- Holds a small stepper, with its drive screw, upright on the end of a stage's base.
- Datum: the machine surface under the base, on the centre line. The motor's axis is at z 21.
- Motor: 28 square, pilot 22 x 2, four M2.5 threads on a 23 square, usable for 3 mm.
- Base: 30 wide. Its side walls, 3.5 thick and 13.5 high, end 0.2 from the plate's inner face. At this end a tongue, full width and 5.5 high (4.5 over the middle 9), projects 0.7 beyond the plane of the plate's inner face. Two M2.5 threads at x ±10.5, z 3.3 enter it, 8.5 deep.
- The plate must be adjustable by 0.2 sideways before tightening, to line the screw up with the guide.
- A carriage, 30 wide from z 14.5 to 29.5, stops against the inner face.
- The motor pulls or pushes with up to 75 N along its axis.
- Room: 34 wide, 40 high, 8 thick. It must not touch the machine surface.
- Yearly need: 1,000.

Flat 6061-T6 bar, 6 mm thick, is milled so that the pilot bore and the step for the tongue come from one set-up. The motor's axis is then at its true height above the base. Its aim comes from the face that the motor sits on, so the plate must lie flat on that face in this set-up, which makes the step's floor parallel to it.

The step is 0.7 deep, reaches up to z 5.5 and rests on the tongue. The lower edge stays 0.2 mm above the machine surface, so the tongue alone sets the height.

The lower motor screws lie opposite the base's walls. All four therefore sit in counterbores 2.8 deep, with their 2.5 mm heads below the surface. The two base screws are sunk from the motor's side, below its body. Their holes are 2.9 mm, which gives an M2.5 screw 0.2 mm each way.

With 75 N at z 21, the section through those screws sees at most 75 x 17.7 / (20 x 5.3² / 6), about 14 MPa, which is low for 6061-T6. The outline is 30 wide and reaches z 36, 1 mm above the motor.

The model, in CadQuery:

```python
"""Motor plate. y is the height above the machine surface, the brief's z. z = 0 is the face towards the base; the motor lies on the other."""

import cadquery as cq

EDGE = 0.3  # chamfer on edges and lead-ins
CORNER = 0.5  # radius on the outlines of plates and carriage
AXIS = 21  # height of the screw
WIDTH = 30  # base, plates and carriage
M2 = 2
M25 = 2.5
M3 = 3
CLEAR = {M2: 2.2, M25: 2.7, M3: 3.4}
PLATE_T = 6
MOTOR_PLATE_H = 36
TONGUE_L, TONGUE_H = 0.7, 5.5  # the tongue's top sets the motor plate's height, and its end alone aims it
PLATE_LIFT = 0.2  # the plates stay clear of the mounting face
PLATE_SCREW_X, PLATE_SCREW_Z = 10.5, 3.3
PLATE_HOLE = 2.9
HEAD_BORE = 5
HEAD_SINK = 2.8
FRAME_R = 2.5
TIES = 23
PILOT_D = 22

PLATE_POINTS = [(side * PLATE_SCREW_X, PLATE_SCREW_Z) for side in (-1, 1)]

tongue = cq.Workplane("XY").box(WIDTH, 2 * TONGUE_H, TONGUE_L, centered=(True, True, False))

plate = (
    cq.Workplane("XY", origin=(0, PLATE_LIFT, 0))
    .box(WIDTH, MOTOR_PLATE_H - PLATE_LIFT, PLATE_T, centered=(True, False, False))
    .edges("|Z and >Y")
    .fillet(FRAME_R)
    .edges("|Z and <Y")
    .fillet(CORNER)
    .faces(">Z")
    .workplane(origin=(0, AXIS, 0))
    .hole(PILOT_D)
    .faces("|Z")
    .edges()
    .chamfer(EDGE)
    .cut(tongue)
    .faces("<Z")
    .workplane(origin=(0, AXIS, 0))
    .rarray(TIES, TIES, 2, 2)
    .cboreHole(CLEAR[M25], HEAD_BORE, HEAD_SINK)
    .faces(">Z")
    .workplane(origin=(0, 0, 0))
    .pushPoints(PLATE_POINTS)
    .cboreHole(PLATE_HOLE, HEAD_BORE, HEAD_SINK)
)

result = plate
```
